- **Job:** in a hand-operated vacuum valve, join the knob's shaft to the roller that swings the flap shut.
- **Datum:** shaft axis and inner end face, seen from the knob, valve shut, shaft flat facing up.
- **Shaft:** 7.97 mm, with a flat 3 mm from the axis over its last 8 mm.
- **Eccentric bush:** 6.47 mm outside, centred 27.96 mm left and 1.07 mm up. Its hexagon bears on the datum plane from inboard.
- **Roller stud:** M4, through the bush to 6.7 mm outboard, with a 12 × 1 mm washer and 2.2 mm nut.
- **Room:** gland end 8.15 mm outboard; valve seat 36.7 mm left. Opening swings the arm 90° down, inside a 96 mm bore whose axis runs left to right, 26.3 mm inboard.
- **Load:** 219 N rightward on the roller, 4.8 mm inboard; 1 N m by hand.
- **Environment:** 10⁻⁶ mbar, 100 °C bake.
- **Quantity:** 60 a year.

The roller's stud sets the thickness of the arm's end. Of its 6.7 mm, washer and nut take 3.2, so I mill the end to 3.3 mm. At the hub's full 8 mm, the open arm's tip would also reach √(34.3² + 34²) ≈ 48.3 mm, into the 48 mm wall.

The load is offset from the arm and bends it. Through the 6.5 mm eye, 5.5 × 3.3 mm of metal is left: 219 × 6.45/(5.5 × 3.3²/6) + 219/18.2 ≈ 154 MPa. Stainless 304 yields at about 205 MPa and needs no coating in vacuum.

The hub is 18 mm across, so an M4 × 6 set screw on the shaft's flat ends flush with it. Its 8 mm thickness leaves 2 mm of metal on each side of that screw.

The arm is as wide as the washer, 12 mm, and thins 3 mm before it. Radii of 6 mm where arm meets hub let an end mill follow the outline.

The part in OpenSCAD (millimetres):

```openscad
// Crank. With the flap shut its roller stands past dead centre, so the seat ring holds the knob on its stop.

$fn = 96;

GUIDE_D = 8;
CRANK_R = 28;
OVER_CENTRE = 3;
CRANK_T = 8;
ARM_T = 3.3;
ARM_START = 19;
HUB_D = 18;
CRANK_END_D = 12;
ECCENTRIC_D = 6.5;
THROW = 0.4;
CRANK_PIN = [-CRANK_R * cos(OVER_CENTRE), CRANK_R * sin(OVER_CENTRE)];
CRANK_EYE = [CRANK_PIN[0], CRANK_PIN[1] - THROW];
ROOT_R = 6;
eps = 0.01;

module hole(d, depth) {
    translate([0, 0, -depth]) cylinder(d = d, h = depth + eps);
}

module outline() {
    // fillets the roots of the arm at the hub
    offset(r = -ROOT_R) offset(delta = ROOT_R) {
        circle(d = HUB_D);
        hull() {
            circle(d = CRANK_END_D);
            translate(CRANK_EYE) circle(d = CRANK_END_D);
        }
    }
}

module crank() {
    difference() {
        linear_extrude(CRANK_T) outline();
        translate([-ARM_START - CRANK_R, -HUB_D / 2, ARM_T])
            cube([CRANK_R, HUB_D, CRANK_T]);
        translate([0, 0, CRANK_T]) hole(GUIDE_D, CRANK_T + eps);
        translate([CRANK_EYE[0], CRANK_EYE[1], CRANK_T]) hole(ECCENTRIC_D, CRANK_T + eps);
        translate([0, HUB_D / 2, CRANK_T / 2]) rotate([-90, 0, 0]) hole(4, HUB_D / 2);
    }
}

crank();
```
